- Carries a control cable and loose small parts along one side of the frame on a driverless battery carrier.
- Datum: the middle of a 30 mm square steel rail, on its top face. The rail runs 880 mm between two posts and is the only support.
- The rail's corners are rounded to 8 mm, which leaves a flat 14 mm wide on top. Its wall is 4 mm thick, with M4 threads on its centre line at ±110 and ±330 mm.
- The cable, 8 mm thick, lies along the whole length and must not slide off.
- The vehicle drives along the rail, either way, and brakes at 1.2 m/s².
- Load: up to 5 kg, set down anywhere.
- Room: 180 mm outward to the vehicle's side, 85 mm down to its deck, 190 mm up.
- Dry indoor use; 100 a year.

A single narrow rail in the middle means both sides of the tray overhang, so its width is what has to be watched. I choose 250 mm, which overhangs 110 mm each way. The sheet rests only on the rail's flat, so a load on the very edge has a lever of 118 mm. With 50 N there and only 100 mm of length sharing it, 2 mm sheet sees 5,900 / 67 = 88 MPa, which DC01 carries.

The length is 760 mm, so 60 mm stay free at each post for welds and fingers. The long edges are folded up 18 mm, which leaves 16 mm above the sheet, twice the cable's thickness, and they stiffen the tray along its length. Open ends would let a screw or other round part roll out when the vehicle brakes. So both ends are folded up 18 mm as well, which stops round parts up to 30 mm thick, and the cable is led over them. A 5 mm square notch at each corner keeps the bends apart. It leaves a gap of 4.2 mm between the lips, too narrow for the head of an M4 screw.

It is laser cut, given four bends, dressed at its rims and powder coated. Four 4.5 mm holes on the centre line take short M4 screws. Heavier things belong over the rail, since the overhangs have no ribs.

The model, in build123d:

```python
"""Shelf. Its origin is the middle of the rail's top face, but it is drawn on its side: y points up and z runs along the rail."""

import math
from build123d import *

SKIN_T = 2
SHELF_W, SHELF_L, SHELF_LIP, SHELF_SCREWS = 250, 760, 18, (-330, -110, 110, 330)
CLEAR = {3: 3.4, 4: 4.5, 5: 5.5, 6: 6.6, 8: 9, 10: 11, 12: 13.5}
CUT = Mode.SUBTRACT
SHELF_NOTCH = 5  # square cut out of each corner, 1 mm past the start of both bends
SHELF_SECTION = ([(-SHELF_W / 2, SHELF_LIP), (-SHELF_W / 2, 0), (SHELF_W / 2, 0), (SHELF_W / 2, SHELF_LIP)], SKIN_T, SKIN_T)
SHELF_END_SECTION = ([(-SHELF_L / 2, SHELF_LIP), (-SHELF_L / 2, 0), (SHELF_L / 2, 0), (SHELF_L / 2, SHELF_LIP)], SKIN_T, SKIN_T)  # along the rail, with the lips of both ends
ACROSS = Plane.XZ.location  # stands a section up across the vehicle


def bend_line(section):
    """The straight stretches of a bent sheet's line, and the angle of each bend between them."""
    points, thickness, radius = section
    points = [Vector(*p) for p in points]
    ways = [(b - a).normalized() for a, b in zip(points, points[1:])]
    turns = [math.degrees(math.atan2(a.cross(b).Z, a.dot(b))) for a, b in zip(ways, ways[1:])]
    backs = [0, *[(radius + thickness * (turn > 0)) * math.tan(math.radians(abs(turn) / 2)) for turn in turns], 0]
    return [(points[k] + way * backs[k], points[k + 1] - way * backs[k + 1]) for k, way in enumerate(ways)], turns


def bent(section):
    """The cross-section of a bent sheet."""
    flats, _ = bend_line(section)
    ways = [(b - a).normalized() for a, b in flats]
    edges, ends = [], []
    for out in (0, section[1]):
        line = [(a + Vector(-w.Y, w.X) * out, b + Vector(-w.Y, w.X) * out) for (a, b), w in zip(flats, ways)]
        edges += [Edge.make_line(a, b) for a, b in line]
        edges += [Edge.make_tangent_arc(before[1], way, after[0]) for before, after, way in zip(line, line[1:], ways)]
        ends.append((line[0][0], line[-1][1]))
    return Face(Wire.combine(edges + [Edge.make_line(a, b) for a, b in zip(*ends)])[0])


def bores(d, face, places, depth):
    """Round bars that reach depth into a face at these places, to be cut away."""
    return [Solid.make_cylinder(d / 2, depth + 1, Plane(face.from_local_coords((x, y, 1)), z_dir=-face.z_dir)) for x, y in places]


def in_section(face, frame=ACROSS):
    """A face of the vehicle as a bent piece sees it, which stands in that frame."""
    return Plane(frame.inverse() * face.location)


with BuildPart() as shelf:
    extrude(bent(SHELF_SECTION), SHELF_L / 2 - SHELF_NOTCH, both=True)
    extrude(Rot(0, 90, 0) * bent(SHELF_END_SECTION), SHELF_W / 2 - SHELF_NOTCH, both=True)  # the end lips keep round parts in when the vehicle brakes
    add(bores(CLEAR[4], in_section(Plane.XY.offset(SKIN_T)), [(0, y) for y in SHELF_SCREWS], SKIN_T), mode=CUT)

result = shelf.part
```
